Pressing this button frees the wrist of an arm prosthesis; letting go locks it again. Datum: the wrist axis and the forearm's end face, with distances toward the hand.

The button slides radially in a collar of 26 mm radius. Its pocket is 17.6 mm wide, runs from 0.75 to 9.5 mm, and has its floor 15.5 mm off the axis. It carries a 3 x 12 mm steel dowel, parallel to the wrist axis, which must reach 3.5 mm into a track in the forearm. The dowel is locked at 22 mm off the axis and free at 18.5 mm.

Two springs push the button outward. They are 3.6 mm across and 14 mm long as fitted, 5 mm to each side of the middle, with their feet 12 mm off the axis. The lock holds 1.5 N m. One finger must find and press the button without looking. 50 a year.

The button is a small block, printed solid in PETG without support.

It is 17 mm wide and 8.15 mm thick, which leaves 0.3 mm of play on each side of the pocket. It reaches from 19 to 29.5 mm off the axis. At rest it stands 3.5 mm proud of the collar, so a finger finds it, and after its 3.5 mm of travel it is flush and meets the pocket's floor. The top edges have 1 mm chamfers.

Two blind holes, 4 mm across and 7 mm deep, take the springs' upper halves and keep them upright.

The dowel's hole is reamed to 2.97 mm for a press fit. At 1.5 N m the dowel carries 1,500 / 22 = 68 N. It sits 7.45 mm deep, so the mean pressure is 3 MPa. Since the force acts beyond the button, the pressure at the hole's mouth rises to about 19 MPa, which solid PETG bears.

CAD program (CadQuery, mm):

```python
"""Wrist button. X is the wrist axis, toward the hand, with the forearm's end face at x = 282; z points outward through the button."""

import cadquery as cq

PLAY = 0.3  # printed pieces that slide, a side
PRESS = 0.03
WRIST_X = 282
HAND_X = 294
WRIST_SPRING = (0.4, 3.6, 10, 17, 14)
STEM_FLANGE = (42, 2.5)
COLLAR_X = WRIST_X + 0.75
BUTTON_W = 17
BUTTON_Z = (19, 29.5)
BUTTON_PIN_R = 22
BUTTON_SPRING_Y = 5
BUTTON_SPRING_Z = 12
BUTTON_X = (COLLAR_X + PLAY, HAND_X - STEM_FLANGE[1] - PLAY)
TRACK_DEEP = 4
PIN_D = 3

BUTTON_SPRINGS = (
    cq.Workplane("XY", origin=(sum(BUTTON_X) / 2, 0, BUTTON_SPRING_Z))
    .pushPoints([(0, -BUTTON_SPRING_Y), (0, BUTTON_SPRING_Y)])
    .circle((WRIST_SPRING[1] + 0.4) / 2)
    .extrude(WRIST_SPRING[4])
)
BUTTON_PIN = (
    cq.Workplane("YZ", origin=(WRIST_X - TRACK_DEEP + 0.5, 0, BUTTON_PIN_R))
    .circle((PIN_D - PRESS) / 2)
    .extrude(20)
)

button = (
    cq.Workplane("XY", origin=(sum(BUTTON_X) / 2, 0, BUTTON_Z[0]))
    .rect(BUTTON_X[1] - BUTTON_X[0], BUTTON_W)
    .extrude(BUTTON_Z[1] - BUTTON_Z[0])
    .faces(">Z")
    .edges()
    .chamfer(1)
    .cut(BUTTON_SPRINGS)
    .cut(BUTTON_PIN)
)

result = button
```
